We need the middle of a wheel for a classroom robot: it joins a metal hub to a rim that comes in four quarters. 10,000 a year.

Datum: the hub's flange face, on the wheel's axis, z outward.
- Hub: a round pilot, 11.9 mm in diameter and 1.2 mm high, and four M3 threads on a radius of 10 mm at 0, 90, 180 and 270 degrees. Countersunk screws (ISO 10642) come from outside and lie flush.
- Rim quarters: inside radius 25 mm, from z = -3 to 7, centred on the same four angles. One M3 screw pulls each straight inward at z = 1.5. Each also has two pockets, 2.4 mm along the rim by 3.4 mm axially and 1.4 mm deep at their middle (the flat floor lies 26 mm from the axis), 4.4 mm either side of its screw and centred on z = 2.5, to stop it twisting.

A knock can push one quarter inward with 100 N. Pupils take the wheel apart often, so the threads must last. It should look like a wheel with spokes.

A spoked ABS moulding suits the shape and the number. It is 5 mm thick, with four spokes that point at the rim quarters and so carry the load straight to the hub's screws.

The spokes are narrowest, 9 mm, about 14 mm from the axis, where the back is also cored 3 mm deep against sink marks. Some 29 mm² remain, and 100 N gives 3.4 MPa of plain compression. The coring also moves the section's middle to z = 3, while the rim's lies at z = 2. That lever of 1 mm bends the spoke with 100 N mm, and with a second moment of 58 mm⁴ this adds 100 x 3 / 58 = 5.2 MPa at the back. Together that is some 9 MPa, well below the 40 MPa or so at which ABS yields.

Each spoke's end takes a bought threaded insert, melted into a 4 mm radial hole, since a thread in ABS would wear out. At z = 1.5 that hole would break out at the back, so a rib adds 2 mm there and leaves 1.5 mm of wall on both sides, or 1.3 mm under the ejector mark in front. Two keys, 2.2 x 3.2 mm and 1.3 mm proud at their middle, enter the quarter's pockets and end 0.1 mm short of the floor.

A 12 mm bore centres on the pilot, and 7 mm countersinks take the screw heads. The mould opens along the axis; four slides form the spokes' ends.

The part in CadQuery (millimetres):

```python
"""Spider."""

import math
import cadquery as cq

UNIT = 10
COUNTERSINK = 7
MARK, MARK_DEPTH = 2.8, 0.2  # ejector marks
M3_CLEAR = 3.4
INSERT, INSERT_LENGTH = 4, 4  # heat-set insert M3
DRAFT = 1
SIDES = (1, -1)  # left, right
RIM_IN = 25
RIM_OUT = 35
SPIDER = 5
SPIDER_BORE = 12
SPIDER_SCREW_R = 10
INSERT_RIB, INSERT_Z = 2, 1.5  # behind each spoke's end
KEY_Y, KEY, KEY_END = 4.4, (2.2, 3.2), 25.9  # two keys on each spoke keep its rim quarter from twisting
WINDOW_APEX, WINDOW_ANGLE, WINDOW_NOSE = 3.3, 35, 9.2


def polar(r, angle):
    return r * math.cos(math.radians(angle)), r * math.sin(math.radians(angle))


def lean(height, angle=DRAFT):
    return height * math.tan(math.radians(angle))


def drafted(plane, origin, size, height, corner, angle=DRAFT):
    """A block with round corners that narrows away from its workplane."""
    outline = cq.Sketch().rect(*size).vertices().fillet(corner)
    return cq.Workplane(plane, origin=origin).placeSketch(outline).extrude(height, taper=angle)


def turned(body, angle):
    return body.rotate((0, 0, 0), (0, 0, 1), angle)


def spider_window():
    """A window between the spokes, with its draft, on the x axis."""
    x, y = polar(RIM_OUT, WINDOW_ANGLE)
    apex = (WINDOW_APEX, 0)
    outline = (
        cq.Sketch()
        .polygon([apex, (WINDOW_APEX + x, -y), (WINDOW_APEX + x, y), apex])
        .vertices("<X")
        .fillet(WINDOW_NOSE)
    )
    return cq.Workplane(origin=(0, 0, SPIDER)).placeSketch(outline).extrude(-SPIDER, taper=DRAFT)


rib = (
    drafted("XY", ((18.6 + RIM_IN + 4) / 2, 0, 0), (RIM_IN + 4 - 18.6, 6.8), -INSERT_RIB, 2, 10)
    .faces("<Z")
    .edges()
    .fillet(1.2)
)
key_start = RIM_IN - 1.5
keys = [drafted("YZ", (key_start, s * KEY_Y, SPIDER / 2), KEY, KEY_END - key_start, 0.5) for s in SIDES]
window = spider_window()
coring = drafted("XY", ((13.4 + 18) / 2, 0, 0), (18 - 13.4, 5.2), SPIDER - 2, 1)
bore = (
    cq.Workplane("YZ", origin=(RIM_IN, 0, INSERT_Z))
    .circle(INSERT / 2)
    .extrude(-(INSERT_LENGTH + 1.2))
)

part = cq.Workplane().circle(RIM_IN).extrude(SPIDER)
for angle in range(0, 360, 90):
    part = part.union(turned(rib, angle))
part = part.intersect(cq.Workplane().circle(RIM_IN).extrude(2 * SPIDER, both=True))
for angle in range(45, 360, 90):
    part = part.cut(turned(window, angle))
for angle in range(0, 360, 90):
    for key in keys:
        part = part.union(turned(key, angle))

top = cq.Workplane(origin=(0, 0, SPIDER))
part = part.cut(top.circle(SPIDER_BORE / 2 + lean(SPIDER)).extrude(-SPIDER, taper=DRAFT))
screws = top.polarArray(SPIDER_SCREW_R, 0, 360, 4)
part = part.cut(screws.circle((M3_CLEAR + 0.1) / 2).extrude(-SPIDER, taper=DRAFT))
part = part.cut(screws.circle(COUNTERSINK / 2).extrude(-2, taper=45))
part = part.cut(top.polarArray(2 * UNIT, 0, 360, 4).circle(MARK / 2).extrude(-MARK_DEPTH))
for angle in range(0, 360, 90):
    part = part.cut(turned(coring, angle))
    part = part.cut(turned(bore, angle))  # for the inserts

result = part
```
